Inside a regulator's moulded bell, a nut has to ride down a screw without turning and press on the adjusting spring. The screw is M6 x 1 left-hand, hangs from a 12 mm collar and ends 18 mm below it in a 7 mm stop washer; the nut needs 10 mm of travel between the two. The bell's hexagonal keyway is 15.2 mm across flats at the top and opens to 15.7 mm at its lower end. From below comes a coil spring, 14.6 mm outside and 9.8 mm inside, with up to 340 N. It must stay centred on the screw. The place is greased and sees moist air, and 50,000 nuts are needed each year.

Eighteen millimetres of screw less 10 of travel leaves 8 mm for the nut, and all of it is threaded. Eight turns share 340 N, about 5 MPa of shear in the thread.

The shape is a hexagonal flange with a spigot below. The flange is 15 mm across flats and 2.5 mm thick: it slides in the keyway, takes the friction torque and gives the spring its seat. The spigot is 9.5 mm in diameter and 5.5 mm long. It centres the spring with 0.3 mm of play and adds thread length inside the coil, where it costs no height.

Brass hexagon bar of 15 mm brings the flats ready-made, so the lathe only turns the spigot, trims the corners to 16.8 mm and cuts the thread.

CAD program (build123d, mm):

```python
"""Adjusting nut."""

from math import radians, tan
from build123d import *

DRAFT = 0.6
SPINDLE_D = 6
NUT_AF = 15
NUT_D = 16.8
NUT_H = 2.5
NUT_SPIGOT_D = 9.5
NUT_SPIGOT_L = 5.5


def lean(height, angle=DRAFT):
    """What the draft takes off a wall of this height."""
    return abs(height) * tan(radians(angle))


def level(z, x=0, y=0):
    return Plane((x, y, z))


def revolved(profile, plane=Plane.XY, mode=Mode.ADD):
    """Revolves (radius, height) points about the plane's normal; a third number rounds that corner."""
    with BuildSketch(Plane(plane.origin, plane.x_dir, -plane.y_dir)) as section:
        Polygon(*[point[:2] for point in profile], align=None)
        for r, z, radius in (point for point in profile if len(point) == 3):
            fillet(section.vertices().sort_by_distance((r, z))[0], radius)
    revolve(section.sketch, Axis(plane.origin, plane.z_dir), mode=mode)


def rod(d, length, plane=Plane.XY, taper=0, mode=Mode.ADD):
    """A round boss or hole that starts on the plane and narrows by the taper."""
    end = d / 2 - lean(length, taper)
    revolved([(0, 0), (d / 2, 0), (end, length), (0, length)], plane, mode)


def hexagon(af, low, high, mode=Mode.ADD):
    with BuildSketch(level(low)) as outline:
        RegularPolygon(af / 2, 6, major_radius=False)
    extrude(outline.sketch, high - low, mode=mode)


with BuildPart() as nut:
    hexagon(NUT_AF, 0, NUT_H)
    rod(NUT_D, NUT_H, mode=Mode.INTERSECT)
    rod(NUT_SPIGOT_D, -NUT_SPIGOT_L)
    Hole(SPINDLE_D / 2)

result = nut.part
```
